Rivets for a robot's riveting gun are blown down a straight passage beside the press, from a hose at the top to a docking block below. z = 0 is the top of that block when it is docked.

- Rivet: 7.1 mm at the head, 6.3 mm at the tail, 5.3 mm long. It arrives tail first and must not turn over on the way.
- Top end: glued with retaining compound into a square socket, 12.1 mm wide with 2.5 mm corner radii, from z = 317 to its shoulder at z = 321.
- Lower guide: a plate from z = 36 to 39 with a 12.2 mm square hole.
- The block drops straight down from the lower end at each stroke and comes back up to it, and must not strike it.
- Air at 6 bar, a rivet every few seconds, for years, without rust or coating flakes.
- 300 a year.

Both holders take a 12 mm square, so the piece can be stock square tube, sawn a little long and milled to length. The question is the passage inside.

With 2 mm walls it is 8 mm square. An upright rivet has 0.9 mm of play, enough to fly freely. A tilted one measures up to √(6.7² + 5.3²) = 8.5 mm across and meets the walls before it can turn over. A 1.5 mm wall would open the passage to 9 mm and let it tumble.

The square outside also keeps the tube from turning in its socket, so no key or flat is needed.

Stainless 304 is used bare: a coating inside would wear off and travel with the rivets. The length is 320.9 mm, from the socket's shoulder down to 0.1 mm above the docking block. That is close enough to hand over a rivet, but a saw alone can err by more than 0.1 mm, and the block would strike a tube that is too long. So the length is milled to 320.9 +0/−0.2 mm, which leaves a gap of 0.1 to 0.3 mm, still small beside a 5.3 mm rivet. Both ends are deburred inside, so that no rivet catches.

The model, in CadQuery:

```python
"""Feed bar. The top of the docking block, z = 0 in the brief, is z = 19 here; the passage's axis stands at x = 23.5, y = -61."""

import cadquery as cq

AT = (23.5, -61)
SIDE = 12
WALL = 2
CORNER = 2.5
LOW = 19.1
TOP = 340


def feed_bar_outline(play=0):
    side = SIDE + play
    return cq.Sketch().rect(side, side).vertices().fillet(CORNER + play / 2)


def prism(outline, start, end):
    """Extrudes an outline from one level to another."""
    return cq.Workplane("XY", origin=(*AT, start)).placeSketch(outline).extrude(end - start)


bar = prism(feed_bar_outline(), LOW, TOP)
bar = bar.cut(prism(feed_bar_outline(-2 * WALL), LOW, TOP))

result = bar
```
